An electrical console on a cutting machine needs its right side closed and its lockable main switch mounted there. Coordinates are (depth, height) in mm from the console's underside, which is 970 mm above the hall floor.

The folded shell and back frame have their outer faces along (295, 0), (295, 730), (-35, 730), (-35, 142), (-310, 68) and (-310, 0). An 8 mm floor closes the bottom, and a mounting plate stands inside at depth 45 to 48, from 170 up. All end at this part's inner face. The switch has a 22 mm neck with a 3 mm key that reaches 12.8 mm above its centre, a 64 mm square front plate, and a block 50 mm square and 55 mm deep inside. The mains cable rises through the floor. Dust must stay out. Sixty a year.

The shell fixes the outline, so what remains is the sheet and the switch's place. The side is a flat blank of DC01, 2 mm thick, laser-cut, welded on and powder-coated. It needs no flanges: shell, floor, mounting plate and back frame stiffen it along their welds, and it covers their edges. Its corners are rounded to follow the bends of the shell. The welds are stitches, which would let dust in between them, so the seams must be closed with sealant after coating.

The switch sits at depth 200, 110 mm up. That is 1,080 mm above the hall floor, easy to reach standing, and close to where the mains cable enters, so the live run ahead of the switch stays short. The block clears the floor by 77 mm and the back frame by 68 mm, and ends 35 mm below the mounting plate.

The hole is 22.5 mm with a slot 3.2 mm wide, which stops the handle's neck from turning in the sheet.

CAD program (FreeCAD, mm):

```python
"""Switch side."""

import math
import FreeCAD as App
import Part
from FreeCAD import Vector

RIGHT = Vector(1, 0, 0)

CONSOLE_W = 490
CONSOLE_H = 730
CONSOLE_FRONT = -35
CONSOLE_BACK = 295
CONSOLE_T = 2
KNEE_Z = 142
DESK_L = 285
DESK_ANGLE = 15
NOSE = (CONSOLE_FRONT - DESK_L * math.cos(math.radians(DESK_ANGLE)), KNEE_Z - DESK_L * math.sin(math.radians(DESK_ANGLE)))
MAIN_SWITCH = (CONSOLE_W / 2, 200, 110)
SWITCH_KEY = (3.2, 13)


def round_corners(shape, corners, radius):
    """Fillet the edges along x that pass through corners (y, z)."""
    spots = [Vector(0, y, z) for y, z in corners]
    edges = [e for e in shape.Edges if any((e.CenterOfMass - spot).Length < 0.001 for spot in spots)]
    return shape.makeFillet(radius, edges)


CONSOLE_PATH = [(CONSOLE_BACK, CONSOLE_H), (CONSOLE_FRONT, CONSOLE_H), (CONSOLE_FRONT, KNEE_Z), NOSE, (NOSE[0], 0)]


def make_console_side():
    corners = [*CONSOLE_PATH, (CONSOLE_BACK, 0)]
    points = [Vector(-CONSOLE_T / 2, y, z) for y, z in corners]
    side = Part.Face(Part.makePolygon([*points, points[0]])).extrude(RIGHT * CONSOLE_T)
    _, top, knee, nose, _ = CONSOLE_PATH
    side = round_corners(side, [top, nose], 2 * CONSOLE_T)
    return round_corners(side, [knee], CONSOLE_T)


_, y, z = MAIN_SWITCH
side = make_console_side()
side = side.cut(Part.makeCylinder(22.5 / 2, CONSOLE_T, Vector(-CONSOLE_T / 2, y, z), RIGHT))
side = side.cut(Part.makeBox(CONSOLE_T, SWITCH_KEY[0], SWITCH_KEY[1], Vector(-CONSOLE_T / 2, y - SWITCH_KEY[0] / 2, z)))

result = side.removeSplitter()
Part.show(result)
```
